Inside the hollow knee of a milling machine, this gear passes the turning of a hand crank to the vertical screw that lifts the knee, at 2 : 1. Its mate is a straight bevel wheel of 36 teeth, module 2.5, 20 degrees, with teeth 14 mm long that end 50.3 from the point where the two axes cross at 90 degrees. Measured from that point, the crank's shaft has a 14 mm end from 35 to 62, where the inner ring of a 6004 bearing, 27 across, begins; the crank gives up to 100 N x 0.212 m = 21 N m either way, and 300 gears are needed a year.

The 2 : 1 ratio with a 36-tooth wheel fixes 18 teeth of module 2.5. At their mean radius of 19.4 mm, 21 N m make 1,100 N, which bend a tooth with about 1,100 / (14 x 2.15 x 0.32) = 115 N/mm2. C45 carries that, and its teeth can be hardened against wear. The blank is turned, the teeth are milled, and the bore is ground to suit the 14 mm shaft. Behind the teeth the hub is 30 across, which leaves 8 mm of wall. A 5 mm cross hole through it, 54.5 from the apex and clear of the teeth, takes a pin through the shaft; each side of the pin carries 21 N m / 14 mm = 1,500 N. The mesh pushes the pinion away from the apex, so the hub runs on to the bearing at 62. Its last millimetre is reduced to 26 and touches only the inner ring.

CAD program (CadQuery, mm):

```python
"""Bevel pinion."""

import math
import cadquery as cq


def polar(r, angle):
    return r * math.cos(math.radians(angle)), r * math.sin(math.radians(angle))


PRESSURE = math.radians(20)


def flank(module, teeth, backlash):
    """(radius, half angle of the tooth) at the root, and at the start, middle and tip of the involute."""
    pitch = module * teeth / 2
    base, root, tip = pitch * math.cos(PRESSURE), pitch - 1.25 * module, pitch + module

    def half(r):
        roll = math.acos(min(base / r, 1))
        return math.degrees((math.pi * module / 2 - backlash) / (2 * pitch) + math.tan(PRESSURE) - PRESSURE - math.tan(roll) + roll)

    start = max(base, root + 0.2 * module)
    return [(r, half(r)) for r in (root, start, (start + tip) / 2, tip)]


def toothed(side, teeth, z):
    """The closed outline of all the teeth at height z."""
    outline = cq.Workplane("XY", origin=(0, 0, z))
    for k in range(teeth):
        middle = 360 * k / teeth
        up = [polar(r, middle - a) for r, a in side]
        down = [polar(r, middle + a) for r, a in reversed(side)]
        outline = outline.lineTo(*up[0]) if k else outline.moveTo(*up[0])
        outline = (
            outline.lineTo(*up[1])
            .threePointArc(up[2], up[3])
            .lineTo(*down[0])
            .threePointArc(down[1], down[2])
            .lineTo(*down[3])
        )
    return outline.close().val()


def bevel_teeth(module, teeth, mate):
    """Straight bevel teeth whose cone has its apex at the origin and opens along +z."""
    cone = math.atan2(teeth, mate)
    pitch = module * teeth / 2 / math.cos(cone)
    rays = [(r * math.cos(cone) / (module * mate / 2 - (r - pitch) * math.sin(cone)), a / math.cos(cone))
            for r, a in flank(module, teeth / math.cos(cone), 0.06 * module)]
    sections = [toothed([(slope * z, a) for slope, a in rays], teeth, z) for z in (module * 4, module * 28)]
    return cq.Workplane(obj=cq.Solid.makeLoft(sections, True))


BEVEL_MODULE, BEVEL_PINION, BEVEL_WHEEL = 2.5, 18, 36
PINION_END = 62
BEVEL_PINION_BLANK = [(7, 34), (13, 34), (17.7, 31.7), (24.6, 44), (18, 47.3), (15, 47.3), (15, PINION_END - 1), (13, PINION_END - 1), (13, PINION_END), (7, PINION_END)]

bevel_pin = (
    cq.Workplane("YZ", origin=(0, 0, 54.5))
    .circle(5 / 2)
    .extrude(16, both=True)
    .rotate((0, 0, 0), (0, 0, 1), -180 / BEVEL_PINION)
)

pinion = (
    cq.Workplane("XZ")
    .polyline(BEVEL_PINION_BLANK)
    .close()
    .revolve(360, (0, 0, 0), (0, 1, 0))
    .intersect(bevel_teeth(BEVEL_MODULE, BEVEL_PINION, BEVEL_WHEEL))
    .cut(bevel_pin)
)

result = pinion
```
